Two 2 mm plates have to be held 35 mm apart, in the frame and in the motor pods of a drone. That takes 22 identical distance pieces an aircraft, 440 a year. M3 screws come through both plates and reach up to 6 mm into each end. The hardest worked ones stand over the landing legs, where four share 730 N. Four others also serve as stops, against which the flat aluminium side of a hand-swung arm comes to rest; their screw positions will follow from your diameter, which may be up to 8 mm.

At 440 a year I want a piece that needs no more than facing, a chamfer and a thread from each end. That makes it a length of bright round bar, 6061-T6, 6.35 mm in diameter, which is a stock size and needs no turning on the outside.

A leg post carries 183 N. Round the M3 thread 24.6 mm² of metal remains, so it sees 7.4 MPa. The wall there is 1.7 mm.

Each thread is 8 mm deep in a 10 mm core hole, so a screw that reaches in 6 mm never bottoms before it clamps the plate. The 15 mm between the core holes stays solid, which helps the posts that stop an arm. The length of 35 mm is the dimension to hold, since posts of different length would warp the plates. The 0.3 mm chamfers keep burrs off the faces.

The part in build123d (millimetres):

```python
"""Post."""

from build123d import *

GAP = 35  # between two plates, in the frame and in the pods
POST_D, TAP_DEEP, CORE_DEEP = 6.35, 8, 10  # the bar; M3 thread and core hole in each end
EDGE_BREAK = 0.3
UP = (Align.CENTER, Align.CENTER, Align.MIN)
OVER = Rot(180, 0, 0)


def rod(d, start, end):
    way = Vector(end) - Vector(start)
    return Solid.make_cylinder(d / 2, way.length, Plane(start, x_dir=way.cross(Vector(1, 2, 3)), z_dir=way))


def blind_m3():
    """A tapped hole and its core, downward from z = 0."""
    return [rod(3, (0, 0, 0), (0, 0, -TAP_DEEP)), rod(2.5, (0, 0, 0), (0, 0, -CORE_DEEP))]


with BuildPart() as post:
    Cylinder(POST_D / 2, GAP, align=UP)
    chamfer(post.edges().filter_by(GeomType.CIRCLE), EDGE_BREAK)
    add([hole.moved(end) for end in (Pos(0, 0, GAP), OVER) for hole in blind_m3()], mode=Mode.SUBTRACT)

result = post.part
```
